- Three finger servos hang from a carrier, 120° apart, each screwed up only near its tail. This part joins the tails from below, so that they brace each other.
- Datum: gripper axis, and the plane of the servos' lower faces.
- Each servo offers two M2 threads, 10 mm out along its radius and 6.8 mm to either side. They begin 3.3 mm above the face, behind clearance holes.
- Each swivel axis stands at radius 28 mm. A bracket turns about it just below the servo face and sweeps a radius of 14.9 mm.
- Load: 8.2 N sideways at a fingertip, 231 mm below the plane.
- Fitted and removed from below.
- Yearly need: 50.

One finger's side load puts 8.2 N × 0.231 m = 1.9 N m on its servo. A flat plate across all three tails shares that with the other two servos. It is milled from 6061.

The plate starts as a disc of 15.5 mm radius, which leaves 3.4 mm from the screw centres to the edge. Three scallops, also of 15.5 mm radius and centred on the swivel axes, let the brackets turn with 0.6 mm to spare. A plain disc would be struck, since it reaches to 12.5 mm from each axis.

It is 1.9 mm thick. An M2 countersink takes 1.15 mm of that, so the heads lie flush and 0.75 mm of straight hole remains. M2 × 10 screws then have 10 − 1.9 − 3.3 = 4.8 mm of thread in the servo.

The model, in build123d:

```python
"""Tie plate."""

import math
from collections import namedtuple
from functools import cache
from build123d import *

FINGER_ANGLES = (90, 210, 330)
SWIVEL_RADIUS = 28
MOUNTS = ((18, 6.8), (18, -6.8))


def polar(radius, angle):
    return (radius * math.cos(math.radians(angle)), radius * math.sin(math.radians(angle)))


TIE_RADIUS, TIE_THICKNESS = 15.5, 1.9
PITCH = {2: 0.4, 3: 0.5}
CLEARANCE = {2: 2.2, 3: 3.4, 6: 6.6}
HEAD_SINK = {2: 4.5, 3: 6.72}
UP = (0, 0, 1)
Drilling = namedtuple("Drilling", "at along d depth thread sink flat", defaults=(0, 0, False))


def sunk(at, along, size, depth):
    """Clearance hole for an ISO 10642 screw."""
    return Drilling(at, along, CLEARANCE[size], depth, sink=HEAD_SINK[size])


def drill(holes):
    """Cuts these holes out of the part that is being built."""
    for h in holes:
        core = (h.d - PITCH[h.d]) / 2 if h.thread else h.d / 2
        mouth = [(h.sink / 2 + 0.2, -0.2), (h.d / 2, (h.sink - h.d) / 2)] if h.sink else [(h.d / 2, -0.5 * (not h.flat))]
        step = [(h.d / 2, h.thread), (core, h.thread)] if 0 < h.thread < h.depth else []
        floor = h.d / 2 if h.thread >= h.depth else core
        point = 0 if h.flat else floor * math.tan(math.radians(20))
        with BuildPart(mode=Mode.PRIVATE) as cutter:
            turn([(0, mouth[0][1]), *mouth, *step, (floor, h.depth), (0, h.depth + point)])
        add(cutter.part.moved(Plane(h.at, z_dir=h.along).location), mode=Mode.SUBTRACT)


def outline(*corners):
    """A polygon through (x, y) or (x, y, corner radius)."""
    with BuildSketch() as sketch:
        Polygon(*[c[:2] for c in corners], align=None)
        for c in corners:
            if len(c) > 2:
                fillet(sketch.vertices().sort_by_distance((c[0], c[1], 0))[0], c[2])
    return sketch.sketch


def turn(profile, mode=Mode.ADD):
    """Revolves a profile of (radius, z) about Z."""
    revolve(outline(*profile).moved(Plane.XZ.location), Axis.Z, mode=mode)


def discs(*circles):
    """Circles given as (centre, diameter)."""
    with BuildSketch() as sketch:
        for at, d in circles:
            with Locations(at):
                Circle(d / 2)
    return sketch.sketch


CUT = Mode.SUBTRACT


def spun(point, angle):
    """A point turned about Z."""
    return tuple(Vector(point).rotate(Axis.Z, angle))[: len(point)]


SWIVEL_MOUNTS = [spun((SWIVEL_RADIUS - x, y), a) for a in FINGER_ANGLES for x, y in MOUNTS]
TIE_HOLES = [sunk((*at, 0), UP, 2, TIE_THICKNESS) for at in SWIVEL_MOUNTS]


@cache
def make_tie_plate():
    """Ties the tails of the three finger servos together. z = 0 is the plate's lower face, where the screw heads lie; the servos' lower faces rest on its top, at z = 1.9."""
    with BuildPart() as plate:
        with BuildSketch():
            Circle(TIE_RADIUS)
            add(discs(*[(polar(SWIVEL_RADIUS, a), 2 * TIE_RADIUS) for a in FINGER_ANGLES]), mode=CUT)
        extrude(amount=TIE_THICKNESS)
        drill(TIE_HOLES)
    return plate.part


result = make_tie_plate()
```
